Needed: 20 a year, two for each humanoid robot.

- It sits in the middle of the round lid of a hip drive, on the leg's inner side, facing the same lid on the other leg. With both legs upright the lids are 38 mm apart.
- When one leg rolls inward, the rim of its lid swings toward the middle of the other. The controller normally prevents contact; this part takes the light knock if it doesn't.
- It also closes the lid's central hole: 32 mm across, in a wall 2.5 thick. A hub turns 1.3 mm behind that wall.
- Shallow pockets in the lid's face begin at a radius of 30 mm.
- Dry rooms.

A knock should land on a cheap piece and not on the lid. I make a solid dome in PA12, powder-printed and painted, and bond it to the lid's face. At twenty a year a mould isn't worth having.

The dome is 56 mm across, so it ends 2 mm inside the lid's pockets and has a flat, unbroken ring to stick to. It stands 11 high, which leaves 16 between the two domes on upright legs. From an upright rim of 1.5 mm, rounded over with a 4 mm radius, it rises in a broad curve, so a lid's edge that swings in slides off instead of catching.

A spigot of 31.5 mm fills the 32 mm hole with 0.25 of play all round, and centres the dome while the glue sets. It is 2.5 long, flush with the inside of the wall, so the hub behind keeps its 1.3 mm.

CAD program (OpenSCAD, mm):

```openscad
// Hip bumper. The grey dome on the pitch drive's lid, where the two hip drums come nearest. Its spigot closes the lid's bore.

$fn = 96;

LID_T = 2.5;
LID_BORE = 32;
BUMPER = [56, 11, 4];       // diameter, height of the dome, and of its rim's corner before that is rounded

d = BUMPER[0];
high = BUMPER[1];
rim = BUMPER[2];
spigot = LID_BORE / 2 - 0.25;

function unit(v) = v / norm(v);

// The arc that rounds a convex corner of a counterclockwise polygon.
function rounded(before, at, after, r, steps = 24) =
    let (
        a = unit(before - at),
        b = unit(after - at),
        half = acos(a * b) / 2,
        centre = at + unit(a + b) * r / sin(half),
        start = at + a * r / tan(half) - centre
    )
    [for (i = [0 : steps])
        let (t = (180 - 2 * half) * i / steps)
        centre + [start.x * cos(t) - start.y * sin(t), start.x * sin(t) + start.y * cos(t)]];

rotate_extrude()
    polygon(concat(
        [[0, -LID_T], [spigot, -LID_T], [spigot, 0], [d / 2, 0]],
        rounded([d / 2, 0], [d / 2, rim], [d / 4, high], 4),
        rounded([d / 2, rim], [d / 4, high], [0, high], 45),
        [[0, high]]
    ));
```
